- Covers one face of an alternator's cast winding disc. The coils lie bare and flush in that face, so this part must insulate them and stiffen the disc.
- The disc core reaches 6 mm either side of its middle plane. Magnets sweep past at 8 mm from that plane and need at least 1 mm of free air.
- From the disc's axis: disc radius 148.5 mm; a hub barrel of radius 35 mm passes through the middle; six 10 mm drive bushes stand on an 88 mm circle, at 30°, 90° and so on.
- Three lead splices, 6 mm across, begin at radius 48 mm, at −9°, 0° and +9°. The leads run inward from there and need open room.
- 96 V between lines; about 115 °C at full output; alternating field of about 0.6 T.
- Two per machine, 1,200 a year.

In an alternating field a metal cover would heat up, and this one must also insulate. Glass-epoxy laminate does both jobs and bonds well to the disc. G10 stands the estimated 115 °C, though without much to spare, so that temperature needs a test.

At 0.5 mm thick the skin brings the disc's face to 6.5 mm from the middle and leaves 1.5 mm of running gap.

It is routed from sheet, as a flat outline needs no tool of its own. The bore is 70.7 mm, 0.35 mm clear of the barrel all round. The bush holes are 10.4 mm, which leaves room for adhesive.

A notch 24 mm wide runs from the bore out to radius 50 mm. The mouths of the three splices measure about 21 mm across at radius 48 mm, so each side keeps about 1.5 mm. The notch's 3.5 mm corners let a router cutter pass.

The part in CadQuery (millimetres):

```python
"""Stator skin. Glass laminate that insulates and stiffens one face of the stator.

z = 0 is the face glued to the disc core, 6 mm from the disc's middle plane; z points away from the core.
"""

import math

import cadquery as cq

DISC_R, SKIN_T, NOTCH_W, NOTCH_R, NOTCH_CORNER = 148.5, 0.5, 24, 50, 3.5
BARREL_R = 35
DISC_PLAY = 0.35
CLAMP_SCREWS = 6
CLAMP_SCREW_R = 44
BUSH_D = 10
BUSH_PLAY = 0.4
CLAMP_HOLES = [
    (
        CLAMP_SCREW_R * math.cos(math.pi * (2 * i + 1) / CLAMP_SCREWS),
        CLAMP_SCREW_R * math.sin(math.pi * (2 * i + 1) / CLAMP_SCREWS),
    )
    for i in range(CLAMP_SCREWS)
]


def plate(outside, bore, holes, hole_d):
    """The outline of a flat ring with its bush holes."""
    return cq.Workplane("XY").circle(outside).circle(bore).pushPoints(holes).circle(hole_d / 2)


blank = plate(DISC_R, BARREL_R + DISC_PLAY, CLAMP_HOLES, BUSH_D + BUSH_PLAY).extrude(SKIN_T)

# The notch in the bore is the leads' way from their splices to the hub.
notch = (
    cq.Workplane("XY")
    .box(NOTCH_R, NOTCH_W, SKIN_T, centered=(False, True, False))
    .edges("|Z")
    .fillet(NOTCH_CORNER)
)

result = blank.cut(notch)
```
